Design the conductors of a six-pole induction rotor. They fill 33 closed slots in a steel core, and something must join them electrically at both ends.

Take the core's middle on the axis as datum. The core is 130 mm long. Each slot is 1.4 mm wide at radius 35, 5.6 at 57.5 and 1.6 at 59.35, about 85 mm², and twists by 10° from end to end. The shaft is 36 mm thick, with a 40 mm collar against one end of the core. The stator's coil heads surround both ends at radius 62, and other parts begin 98 mm from the middle.

The motor must give at least 40 N m at standstill; about 5% slip at full load is fine. The housing is sealed, so the air in it needs moving, in either direction of rotation. The rotor must also be balanced after assembly. 20,000 a year.

Twisted, closed slots are easiest to fill by pouring, so the cage is die cast straight into the core. A380 fills thin sections well. Its resistance, over twice that of pure aluminium, raises the torque at standstill; the cost is more heat at full load, which the permitted slip allows.

The end rings are 8 mm thick, from radius 33 to 59. That covers the bars' ends but for the outermost 0.35 mm, and stays 3 mm inside the coil heads. With six poles and 33 bars, a ring carries 1 / (2 sin 16.4°) = 1.8 times a bar's current. Its 208 mm² is 2.4 times a bar's section, so it runs cooler than the bars.

Nine straight blades on each ring, 16 mm high, stir the air whichever way the rotor turns, and end 89 mm from the middle. Nine 4 mm pegs between them take balance washers, so no metal has to be drilled away. Blades and pegs are drafted to leave the die.

The part in CadQuery (millimetres):

```python
"""Cage."""

from math import radians, tan
import cadquery as cq

CORE_L = 130
STATOR_BORE = 120
AIR_GAP = 0.3
SLOTS = 36
ROTOR_D = STATOR_BORE - 2 * AIR_GAP
BRIDGE = 0.35
BARS, SKEW, BAR = 33, 360 / SLOTS, [(35, 0.7), (57.5, 2.8), (ROTOR_D / 2 - BRIDGE, 0.8)]  # a bar's radii and half widths
RING_IN, RING_OUT, RING_T, STIRRERS, STIRRER_L = 33, 59, 8, 9, 16


def slope(length, angle):
    return length * tan(radians(angle))


def rotor_bars():
    """The bars, skewed by one stator slot."""
    bar = (
        cq.Workplane("XY", origin=(0, 0, -CORE_L / 2))
        .polyline([(r, -w) for r, w in BAR] + BAR[::-1])
        .close()
        .twistExtrude(CORE_L, SKEW)
        .val()
    )
    return cq.Workplane("XY").newObject(
        [bar.rotate(cq.Vector(0, 0, 0), cq.Vector(0, 0, 1), k * 360 / BARS) for k in range(BARS)]
    )


def end_ring():
    """A short-circuit ring, with blades that stir the air and pegs for balance washers."""
    face, middle = CORE_L / 2 + RING_T, (RING_IN + RING_OUT) / 2
    ring = (
        cq.Workplane("XZ")
        .polyline([(RING_IN, CORE_L / 2), (RING_OUT, CORE_L / 2), (RING_OUT, face), (RING_IN + 0.6, face)])
        .close()
        .revolve(360, (0, 0, 0), (0, 1, 0))
        .faces(">Z")
        .edges(cq.selectors.RadiusNthSelector(0))
        .fillet(1)
    )
    blade = (
        cq.Workplane("XY", origin=(middle, 0, face))
        .placeSketch(cq.Sketch().rect(16, 3.6).vertices().fillet(1))
        .extrude(STIRRER_L, taper=2)
    )
    for k in range(STIRRERS):
        ring = ring.union(blade.rotate((0, 0, 0), (0, 0, 1), k * 360 / STIRRERS))
    pegs = (
        cq.Workplane("XY", origin=(0, 0, face))
        .polarArray(middle, 180 / STIRRERS, 360, STIRRERS)
        .circle(4 / 2 + slope(7, 3))
        .extrude(7, taper=3)
    )
    return ring.union(pegs)


ring = end_ring()
cage = ring.union(rotor_bars()).union(ring.rotate((0, 0, 0), (1, 0, 0), 180))

result = cage
```
